Plain bearing for the grab's large pivots; two sit in each pivot, one from either end.

From the end face of the steel sleeve: the seat is 100 mm H7 and 86 mm deep, down to a shoulder of 94 mm bore. The outer 6 mm of the seat belongs to a dust seal. The pin is quenched, tempered and ground, 89.9 mm in diameter. Grease enters the sleeve midway between the two bearings, once a shift.

The worst pivot carries 475 kN, shared by its two bearings, while the pin swings slowly through 66° and back. Side thrust goes elsewhere. Allow 0.15 to 0.2 mm of running play once fitted. Grit will get past the seal in time, and the bearing should wear before the pin does. Requirement: 360 a year.

Slow swinging under high load, with grease, suits phosphor bronze: it is softer than the pin and wears first. The bush is turned from tube.

It takes all of the seat that the seal leaves, 80 mm. The groove and the bore's chamfers leave 72 mm of that to bear on the pin. The pressure is 237,500 / (90 × 72) = 37 MPa, moderate for greased bronze.

The outside is 100.09 mm, a press fit that needs no other lock. Pressing closes the bore by about 0.08 mm, so it is turned to 90.15 mm and ends near 90.07 mm. On the 89.9 mm pin that leaves 0.17 mm of play.

A groove at half length, 6 mm wide and 1 mm deep, stores grease under the load. Chamfers of 1 mm at both ends, inside and out, lead the bush into its seat and the pin into the bush.

The model, in FreeCAD:

```python
"""Pivot bush. z = 0 is its outer end, 6 mm inside the sleeve's end face."""

import FreeCAD as App
import Part
from FreeCAD import Vector

PIVOT_D, PIVOT_SEAT, PIVOT_BUSH_L = 90, 100, 80      # hinges and hanger; bush diameters of ISO 4379
BUSH_PRESS = 0.09
LEAD_IN = 1
BUSH_OVER = 0.15                                     # on a bush's bore, which closes by 0.08 as it is pressed in
GREASE_GROOVE_W = 6
GREASE_GROOVE_DEEP = 1


def groove(d, at, width):
    return Part.makeCylinder(d / 2, width, Vector(0, 0, at))


bush = Part.makeCylinder((PIVOT_SEAT + BUSH_PRESS) / 2, PIVOT_BUSH_L)
bush = bush.cut(Part.makeCylinder((PIVOT_D + BUSH_OVER) / 2, PIVOT_BUSH_L))
bush = bush.makeChamfer(LEAD_IN, [e for e in bush.Edges if isinstance(e.Curve, Part.Circle)])
bush = bush.cut(groove(PIVOT_D + BUSH_OVER + 2 * GREASE_GROOVE_DEEP, (PIVOT_BUSH_L - GREASE_GROOVE_W) / 2, GREASE_GROOVE_W))

result = bush
Part.show(result)
```
